Body of an air-driven indexing table; 400 a year. Datum: centre of underside, x right, y rear, z up; mm.

- Bed: M5 cap screws from above at x, y ±33; 9 mm centring rings, 2 deep, at (−33, −33) and (33, 33).
- Two 15 mm rack pistons along y: x ±21.5, z 15.7. Rear stop flanges 16.8 × 1.45.
- Pinion Ø38, z 10–18, central; foot bush Ø17.
- Lock piston Ø16 at (0, −30), roof z 16.4, neck Ø7; circlip 17 × 1 below. Its fork, 11 wide, works at z 19.8–27.
- Ring nut Ø46, z 25–28. Bearing Ø52 sits at z 28.
- Carrier Ø74.98 at z 30: M3 at radius 30, angles 30, 150, 210, 330°; 5 mm dowel at (0, 30).
- Covers at y ±40: M4 at x ±27, z 4.95 and 26.45.
- Front cover also (x, z): 3 mm dowels (14, 27.3) and (−14, 4.1); speed needle (−12, 22.7); silencer (−12, 8.7); air from the upper port (11, 5); grease (9.5, 22.5).
- M5 air ports: x −40, y 0, z 20.2 and 6.5.
- Front-face valve ports (x, z): drive (−5.1, 12.1), return (5.1, 9.1), exhaust (1.9, 10.6), unlock (−1.6, 15.7).
- 8 bar; 50 Nm on the dowel; 3.5 kN down.

Everything locates in this one body, so it is milled from a 7075 block and hard anodised, with the fits masked. The carrier, bearing, nut and pinion rooms are stepped bores that narrow downward, cut from above in one set-up.

The lock cylinder is a tight place. It leaves 2 mm to the front face and 2.5 mm to the gear room. At 8 bar the hoop stress in the thinner wall is about 0.8 × 8 / 2 = 3.2 MPa. Because that wall is thin, the valve ports are short straight drillings from the front face. The piston's seals slide over the drive and return ports, so the inner edges of these are brushed round. The rack bores have a thinner wall still, 1.25 mm beside the front mounting holes: 0.8 × 7.5 / 1.25 = 4.8 MPa, which is low too.

Air lines are straight drillings too, closed with pressed 2.5 mm balls. Four more balls plug short blind holes that carry no air and could be left out. Bores that seals enter have 30° lead-ins, and each step of the lock bore is wider than the next, so a seal passes it unhurt.

The dowel carries 50 / 0.030 = 1,667 N. In a hole 5 mm deep that is 67 MPa on average and several times as much at the mouth, hence the strong alloy. The gear room is 39 mm across, 0.5 mm clear of the pinion all round.

The part in build123d (millimetres):

```python
"""Housing."""

from math import cos, radians, sin, tan
from build123d import *

BODY, BODY_H = 80, 39
HALF = BODY / 2
BOSS_D, BOSS_H = 81, 1.2
BOSS_Z = BODY_H + BOSS_H
BOLT_AT, BOLT_D, BOLT_CHAMFER = 33, 5.5, 0.6  # ISO 4762 M5 mounting screws
BOLT_SINK = (10, 6)  # a hole's steps are (diameter, depth)
BOLTS = [(i * BOLT_AT, j * BOLT_AT) for i in (-1, 1) for j in (-1, 1)]
RING_SEATS, RING_SEAT = [BOLTS[0], BOLTS[3]], (9, 2)  # H7, for two centring rings
AXIS_Z = 15.7  # racks, sensors and absorber
GEAR_ROOM_D, GEAR_FLOOR = 39, 9
BEARING_ROOM_D, NUT_ROOM_D, NUT_FLOOR = 52.4, 47, 24.5
FORK_ROOM, FORK_FLOOR = 12.5, 19.6
BUSH_D = 17
BUSH_CHAMFER = 0.4
RACK_X = 21.5
BORE = 15
GROOVE_W = 1.8
GROOVE_H = 1.33
LEAD_IN, LEAD_ANGLE = 0.25, 30  # of every bore that a seal enters
STOP_SEAT = (17, 1.5)
BEARING_Z = 28
CARRIER_D = 75
CARRIER_Z = 30
CARRIER_SCREWS = (30, 150, 210, 330)
CARRIER_PIN = 5
PIN_FIT = 0.02  # a dowel is so much tight in one piece, and free in the other
CARRIER_PIN_HOLE = [(CARRIER_PIN - PIN_FIT, 5), (4.8, 5.6)]
SHIFT = 3
LOCK_R = 30
LOCK_BORE, LOCK_BORE_H, NECK_D, NECK_BORE, NECK_SEAL_Z = 16, 16.4, 7, 7.1, 18
PISTON_SEALS = (9.7, 14.5)
WAIST_Z = sum(PISTON_SEALS) / 2
CLIP_BORE = 17
CLIP_Z = 1.2
CLIP_GROOVE = (17.8, 1.1)
CAP_D = 16.5
LOCK_STEPS = [(CLIP_BORE, CLIP_Z + CLIP_GROOVE[1]), (CAP_D, 5.3), (LOCK_BORE, LOCK_BORE_H)]  # each clears the seals of the next
COVER_SCREWS = [(i * 27, j * 10.75) for i in (-1, 1) for j in (-1, 1)]
COVER_TAP, CARRIER_TAP = [(4, 10), (3.3, 11.5)], [(3, 5.8), (2.5, 6.8)]
COVER_PINS = [(14, 11.6), (-14, -11.6)]
COVER_PIN = 3
COVER_PIN_SEAT = [(COVER_PIN - PIN_FIT, 3.5), (2.8, 4.1)]
GREASE_WAY, GREASE_L = (9.5, 6.8), 25  # ends over the pinion's teeth
VALVE_X = -12
VALVE_Y = 7
THROTTLE, EXHAUST = (VALVE_X, VALVE_Y), (VALVE_X, -VALVE_Y)
VALVE_ROOM = (5, 4)
PORTS, PORT = [(0, 20.2), (0, 6.5)], [(5, 5.5), (4.2, 7.5)]  # A and B, M5
CROSS_Y, CROSS_Z = 23.2, 5
BALLS = [(side * u, z) for side in (1, -1) for u, z in ((CROSS_Y, CROSS_Z), (CROSS_Y, 13.5), (18, 7.6))]
BALL_SEAT = (2.45, 3)
MOUTH_BREAK = 0.25
DUCT, SPARE_L = 2, 4.5
GALLERY_A, GALLERY_MOUTH = (PORT[1][1] - HALF, AXIS_Z - PORTS[0][1]), (3, 10)  # from the rear face; its ball sits beyond the bolt's hole
DROP, FEED_A, FEED_B = (GALLERY_A[0], -CROSS_Y), (11, CROSS_Z - AXIS_Z), (-18, CROSS_Z - AXIS_Z)
LINK_B, CROSS_B = (0, CROSS_Z + 0.5), (1.5, HALF - 2)
RISER, RISER_H = (VALVE_X + 0.5, 27), AXIS_Z + VALVE_Y + 1  # from the needle's seat to the silencer
UNCOVER = 2.4  # the lock piston's travel that brings a seal over a rack's port
DRIVE_PORT, RETURN_PORT = (-5.1, PISTON_SEALS[1] - UNCOVER - AXIS_Z), (5.1, PISTON_SEALS[0] - SHIFT + UNCOVER - AXIS_Z)
UNLOCK, VENT = (-1.6, 0), (1.9, WAIST_Z - SHIFT / 2 - AXIS_Z)  # line A, and the exhaust; no seal crosses these
LOCK_PORTS, LOCK_PORT_L = [([DRIVE_PORT, RETURN_PORT], 0.7), ([VENT], 0.8), ([UNLOCK], 1.2)], 4.5  # 0.7 limits the racks to 0.3 m/s
FRONT = Plane((0, -HALF, AXIS_Z), x_dir=(1, 0, 0), z_dir=(0, -1, 0))
REAR = Plane((0, HALF, AXIS_Z), x_dir=(1, 0, 0), z_dir=(0, 1, 0))
LEFT = Plane((-HALF, 0, 0), x_dir=(0, -1, 0), z_dir=(-1, 0, 0))
BOTTOM = Plane((0, 0, 0), x_dir=(1, 0, 0), z_dir=(0, 0, -1))
LONG_DUCTS = [(REAR, GALLERY_A, DUCT, HALF + DUCT / 2), (LEFT, (-CROSS_Y, CROSS_Z), DUCT, HALF + FEED_A[0] + DUCT), (FRONT, FEED_A, DUCT, HALF + CROSS_Y),
              (FRONT, FEED_B, DUCT, HALF + DUCT), (LEFT, (CROSS_Y, CROSS_Z), *CROSS_B)]  # face, place, diameter and depth; lines A and B
RACKS, CENTRE = [(-RACK_X, 0), (RACK_X, 0)], [(0, 0)]
ABOVE, BELOW = (Align.CENTER, Align.CENTER, Align.MIN), (Align.CENTER, Align.CENTER, Align.MAX)


def level(z):
    return Plane.XY.offset(z)


def around(radius, angles):
    return [(radius * cos(radians(a)), radius * sin(radians(a))) for a in angles]


def holes(face, places, *steps, mouth=0, angle=45):
    """Stepped holes into a face, with a chamfer at the mouth."""
    with Locations(face), Locations(*places):
        for d, depth in steps:
            Cylinder(d / 2, depth, align=BELOW, mode=Mode.SUBTRACT)
        if mouth:
            Cone(steps[0][0] / 2, steps[0][0] / 2 + mouth, mouth / tan(radians(angle)), align=BELOW, mode=Mode.SUBTRACT)


with BuildPart() as housing:
    Box(BODY, BODY, BODY_H, align=ABOVE)
    with Locations(level(BODY_H)):
        Cone(BOSS_D / 2, BOSS_D / 2 - BOSS_H, BOSS_H, align=ABOVE)
    Box(BODY, BODY, BOSS_Z, align=ABOVE, mode=Mode.INTERSECT)
    holes(level(BODY_H), BOLTS, BOLT_SINK, (BOLT_D, BODY_H), mouth=BOLT_CHAMFER)
    holes(BOTTOM, [(x, -y) for x, y in RING_SEATS], RING_SEAT)
    # Rooms of carrier, bearing, ring nut, pinion and fork
    holes(level(BOSS_Z), CENTRE, (CARRIER_D, BOSS_Z - CARRIER_Z), (BEARING_ROOM_D, BOSS_Z - BEARING_Z),
          (NUT_ROOM_D, BOSS_Z - NUT_FLOOR), (GEAR_ROOM_D, BOSS_Z - GEAR_FLOOR))
    holes(level(GEAR_FLOOR), CENTRE, (BUSH_D, GEAR_FLOOR), mouth=BUSH_CHAMFER)
    with BuildSketch(level(FORK_FLOOR)):
        SlotCenterPoint((0, -LOCK_R / 2), (0, 0), FORK_ROOM)
    extrude(amount=CARRIER_Z - FORK_FLOOR, mode=Mode.SUBTRACT)
    holes(level(CARRIER_Z), around(LOCK_R, CARRIER_SCREWS), *CARRIER_TAP)
    holes(level(CARRIER_Z), [(0, LOCK_R)], *CARRIER_PIN_HOLE)
    # Cylinders
    holes(FRONT, RACKS, (BORE, BODY), mouth=LEAD_IN, angle=LEAD_ANGLE)
    holes(REAR, RACKS, STOP_SEAT)
    lock, depth = [(0, LOCK_R)], 0
    for d, floor in LOCK_STEPS:
        holes(BOTTOM.offset(-depth), lock, (d, floor - depth), mouth=LEAD_IN if depth else 0, angle=LEAD_ANGLE)
        depth = floor
    holes(BOTTOM, lock, (NECK_BORE, FORK_FLOOR))
    holes(BOTTOM.offset(-CLIP_Z), lock, CLIP_GROOVE)
    holes(BOTTOM.offset(GROOVE_W / 2 - NECK_SEAL_Z), lock, (NECK_D + 2 * GROOVE_H, GROOVE_W))
    for face in FRONT, REAR:
        holes(face, COVER_SCREWS, *COVER_TAP)
    holes(FRONT, COVER_PINS, *COVER_PIN_SEAT)
    holes(FRONT, [GREASE_WAY], (DUCT, GREASE_L))
    holes(LEFT, PORTS, *PORT, mouth=MOUTH_BREAK)
    holes(LEFT, BALLS, BALL_SEAT, (DUCT, SPARE_L), mouth=MOUTH_BREAK)
    # Lines A and B
    for face, place, d, depth in LONG_DUCTS:
        holes(face, [place], (d, depth))
    holes(REAR, [GALLERY_A], GALLERY_MOUTH, (BALL_SEAT[0], GALLERY_MOUTH[1] + BALL_SEAT[1]))
    holes(BOTTOM, [DROP], BALL_SEAT, (DUCT, PORTS[0][1]))
    holes(LEFT, [LINK_B], (DUCT, HALF + FEED_B[0]))
    holes(FRONT, [FEED_B], BALL_SEAT)
    # Valve ports and exhaust
    for places, d in LOCK_PORTS:
        holes(FRONT, places, (d, LOCK_PORT_L))
    holes(FRONT, [THROTTLE], VALVE_ROOM)
    holes(FRONT, [THROTTLE, EXHAUST], (DUCT, HALF - RISER[1]))
    holes(BOTTOM, [RISER], BALL_SEAT, (DUCT, RISER_H))

result = housing.part
```
